- Holds an air cylinder's end cap to its barrel, and gives the customer an M8 fixing thread in the cap's mounting face.
- From that face: a 12.2 mm counterbore goes 25.3 mm deep into die-cast aluminium, then an 8.4 mm hole runs to 33.5 mm, where the barrel's M8 thread begins, 21 mm long.
- Four per cap must clamp well above 5 kN of air force. The tightening aim is 10 N m, about 6.2 kN each.
- The customer's screw enters up to 16 mm below the face and may pull 780 N.
- Nothing may stand above the face; it is tightened from there with a common key.
- -20 to +80 °C indoors. 80,000 a year.

Two threads on one axis need a screw with a long hollow head. At 80,000 a year it is cold headed from 23MnB4, its shank thread rolled and its head tapped, then hardened to class 8.8 and plated.

The head is 11.5 mm across and 25 mm long, so it ends 0.3 mm below the mounting face. The hexagon socket measures 8.06 mm across flats, just wider than an M8 screw, so the customer's screw passes through it to the thread below. The socket takes 4.5 mm, and full thread continues to 16 mm.

Around the inner thread, 54 mm² of steel remains, more than the 36.6 mm² of the M8 shank, so the hollow head isn't the weak link.

The shank is 26 mm long and puts 17.8 mm into the barrel. A 0.4 mm radius eases the corner under the head and clears the 8.4 mm hole.

CAD program (build123d, mm):

```python
"""Cap screw. z = 0 is the seat under its head; +Z points out of the cap, whose mounting face is at z = 25.3."""

from build123d import *

MOUNT_FULL_L = 16
TAP_LEAD = 2.5  # pitches that a blind thread is tapped beyond its full length
SCREW_D = 8
SCREW_THREAD_PITCH = 1.25
SCREW_DRILL = 6.8
HEAD_D = 11.5
HEAD_R = 0.2
SOCKET_AF, SOCKET_MOUTH_D = 8.06, 9.6  # for an 8 mm key to ISO 2936
HEAD_L, HEAD_ROOT_R, SCREW_L, SCREW_NECK_L = 25, 0.4, 26, 2.5
SOCKET_DEPTH, HEAD_HOLE_L = 4.5, 21
HEAD_THREAD_L = round(MOUNT_FULL_L + TAP_LEAD * SCREW_THREAD_PITCH, 1)
SCREW_BLANK_D = round(SCREW_D - 0.65 * SCREW_THREAD_PITCH, 2)
ALONG_Z = Plane(origin=(0, 0, 0), x_dir=(0, 0, 1), z_dir=(0, 1, 0))


def section(outline, plane=Plane.XY):
    """Half section of a ring, about the plane's x axis."""
    with BuildSketch(plane) as sketch:
        with BuildLine():
            Polyline([(x, d / 2) for x, d in outline], close=True)
        make_face()
    return sketch.sketch


def full(outline, plane=Plane.XY):
    """The same, filled to the axis."""
    return section([(outline[0][0], 0), *outline, (outline[-1][0], 0)], plane)


with BuildPart() as screw:
    revolve(full([(-SCREW_L, SCREW_D - 1.6), (0.8 - SCREW_L, SCREW_D), (-SCREW_NECK_L, SCREW_D), (-SCREW_NECK_L, SCREW_BLANK_D),
                  (0, SCREW_BLANK_D), (0, HEAD_D), (HEAD_L, HEAD_D)], ALONG_Z), Axis.Z)
    fillet(screw.edges().filter_by(GeomType.CIRCLE).filter_by_position(Axis.Z, -0.1, 0.1).sort_by(SortBy.RADIUS)[0], HEAD_ROOT_R)
    fillet(screw.edges().filter_by(GeomType.CIRCLE).group_by(SortBy.RADIUS)[-1], HEAD_R)
    with Locations((0, 0, HEAD_L)):
        Hole(SCREW_DRILL / 2, HEAD_HOLE_L)
        CounterSinkHole(SCREW_D / 2, SOCKET_MOUTH_D / 2, HEAD_THREAD_L, 90)
    with BuildSketch(Plane.XY.offset(HEAD_L)):
        RegularPolygon(SOCKET_AF / 2, 6, major_radius=False)
    extrude(amount=-SOCKET_DEPTH, mode=Mode.SUBTRACT)

result = screw.part
```
